Behind the right calf of a bedridden patient, on the left of a therapist who faces the patient, a support keeps the lower leg in line with a turning pedal. It stands on the outer face of a flat upright bar, 24 mm wide, held by two M5 screws 45 mm apart, which slide in the bar's slot for height. Taking the lower screw as datum, the leg's axis is 63 mm outward and 17 mm to the rear, a 50 mm wide strap goes round the calf at 83 to 133 mm up, and a 5 mm foam lining covers the inside. A leg falling outward pulls with 125 N at the strap. Weight up here tips the empty pedal, which should hang level. 120 a year are wanted.

The support needs a flat tongue for the bar and a curve for the calf, so one strip makes both: 3 mm 6061-T6, laser-cut and rolled through 90°. An inside radius of 60 mm puts the curve's centre on the leg's axis.

The 125 N acts 63 mm above the upper screw, 7.9 N m. Through that screw's hole the tongue is about 32 mm wide, which gives some 160 MPa against a yield of 240 MPa. With 2 mm sheet it would be 360 MPa.

Clinch nuts in two 6.4 mm holes take the screws, so no loose nut lies under the foam.

The band is 79 mm high. A slot 4 mm wide near each end lets the strap through. Between them a 44 mm high window is cut where the strap covers it, to save weight above the pedal. The plain strips above and below keep the roll true.

The part in FreeCAD (millimetres):

```python
"""Left cuff: on the therapist's left, facing the patient, so for the patient's right calf."""

import math
import FreeCAD as App
import Part
from FreeCAD import Vector

CLINCH_HOLE = {3: 4.2, 4: 5.4, 5: 6.4}
CUFF_SCREWS = (0, 45)
CUFF_T = 3
CUFF_R = 60
CUFF_TAB = 24
CUFF_A = (-24, 17)
CUFF_B = (62, 141)
CUFF_SLOTS = (-14, 12)
CUFF_WINDOW = (44, 5, 4)  # under the strap, so that the empty pedal hangs level: its height, how far it runs past the rolled part, and its corners
STRAP_W = 50
STRAP_B = 83
STRAP_SLOT = 4


def outline(*corners):
    """A face from its corners: (x, y), or (x, y, radius)."""
    points, path, edges = [Vector(c[0], c[1], 0) for c in corners], [], []
    for k, (corner, p) in enumerate(zip(corners, points)):
        if len(corner) == 2:
            path.append([p])
            continue
        a, b = (points[k - 1] - p).normalize(), (points[(k + 1) % len(points)] - p).normalize()
        r, half = corner[2], a.getAngle(b) / 2
        path.append([p + a * (r / math.tan(half)), p + (a + b).normalize() * (r / math.sin(half) - r), p + b * (r / math.tan(half))])
    for here, following in zip(path, path[1:] + path[:1]):
        if len(here) == 3:
            edges.append(Part.Arc(*here).toShape())
        if (following[0] - here[-1]).Length > 1e-6:
            edges.append(Part.LineSegment(here[-1], following[0]).toShape())
    return Part.Face(Part.Wire(edges))


def slot(width, a, b):
    """A face with round ends, centred on a and b."""
    a, b = Vector(a[0], a[1], 0), Vector(b[0], b[1], 0)
    along = (b - a).normalize() * (width / 2)
    across = Vector(-along.y, along.x, 0)
    curves = [
        Part.LineSegment(a + across, b + across),
        Part.Arc(b + across, b + along, b - across),
        Part.LineSegment(b - across, a - across),
        Part.Arc(a - across, a - along, a + across),
    ]
    return Part.Face(Part.Wire([c.toShape() for c in curves]))


def roll(inside, outside, low, high):
    """The quarter bend that leaves the tongue, between two radii and two heights."""
    x, y = CUFF_A[1], CUFF_T + CUFF_R
    section = Part.Face(Part.makePolygon([
        Vector(x, y - outside, low),
        Vector(x, y - inside, low),
        Vector(x, y - inside, high),
        Vector(x, y - outside, high),
        Vector(x, y - outside, low),
    ]))
    return section.revolve(Vector(x, y, 0), Vector(0, 0, 1), 90)


def cuff_window():  # it leaves two plain strips in the rolls, so that they roll true
    high, past, corner = CUFF_WINDOW
    t = CUFF_T + 2
    low = STRAP_B + STRAP_W / 2 - high / 2
    start, bend_end = CUFF_A[1] - past, CUFF_T + CUFF_R
    window = roll(CUFF_R - 1, CUFF_R - 1 + t, low, low + high).multiFuse([
        Part.makeBox(past, t, high, Vector(start, -1, low)),
        Part.makeBox(t, past, high, Vector(CUFF_A[1] + CUFF_R - 1, bend_end, low)),
    ]).removeSplitter()
    corners = [
        e for e in window.Edges
        if abs(e.Length - t) < 1e-4
        and (abs(e.CenterOfMass.x - start) < 1e-4 or abs(e.CenterOfMass.y - bend_end - past) < 1e-4)
    ]
    return window.makeFillet(corner, corners)


def cuff_shape(t, r, edge):
    """A flat tongue with a band that wraps behind the calf, and a slot for the strap near each end."""
    ends, middle, high = (STRAP_B - 0.5, STRAP_B + STRAP_W + 0.5), sum(CUFF_B) / 2, (CUFF_B[1] - CUFF_B[0]) / 2
    depth = Vector(0, 0, -t)

    tongue = outline(*edge, (CUFF_A[1], CUFF_B[0]), (CUFF_A[1], CUFF_B[1]), (edge[0][0], CUFF_B[1], 8)).extrude(depth)
    tongue = tongue.cut(slot(STRAP_SLOT, *[(CUFF_SLOTS[0], b) for b in ends]).extrude(depth))
    for b in CUFF_SCREWS:
        tongue = tongue.cut(Part.makeCylinder(CLINCH_HOLE[5] / 2, t, Vector(0, b, -t)))
    wall = App.Placement(Vector(0, 0, 0), App.Rotation(Vector(1, 0, 0), 90))
    tongue = tongue.transformed(wall.toMatrix())

    flange = outline((-high, 0), (high, 0), (high, CUFF_TAB, 8), (-high, CUFF_TAB, 8)).extrude(depth)
    flange = flange.cut(slot(STRAP_SLOT, *[(middle - b, CUFF_SLOTS[1]) for b in ends]).extrude(depth))
    outer = App.Placement(Vector(CUFF_A[1] + t + r, t + r, middle), App.Rotation(Vector(0, 1, 0), 90))
    flange = flange.transformed(outer.toMatrix())

    return tongue.multiFuse([roll(r, r + t, *CUFF_B), flange]).removeSplitter()


def make_left_cuff():
    cuff = cuff_shape(CUFF_T, CUFF_R, [(CUFF_A[0], 36, 120), (-11, -14, 10), (CUFF_A[1] - 2, -14, 10), (CUFF_A[1] - 2, CUFF_B[0], 2)])
    return cuff.cut(cuff_window())


result = make_left_cuff()
Part.show(result)
```
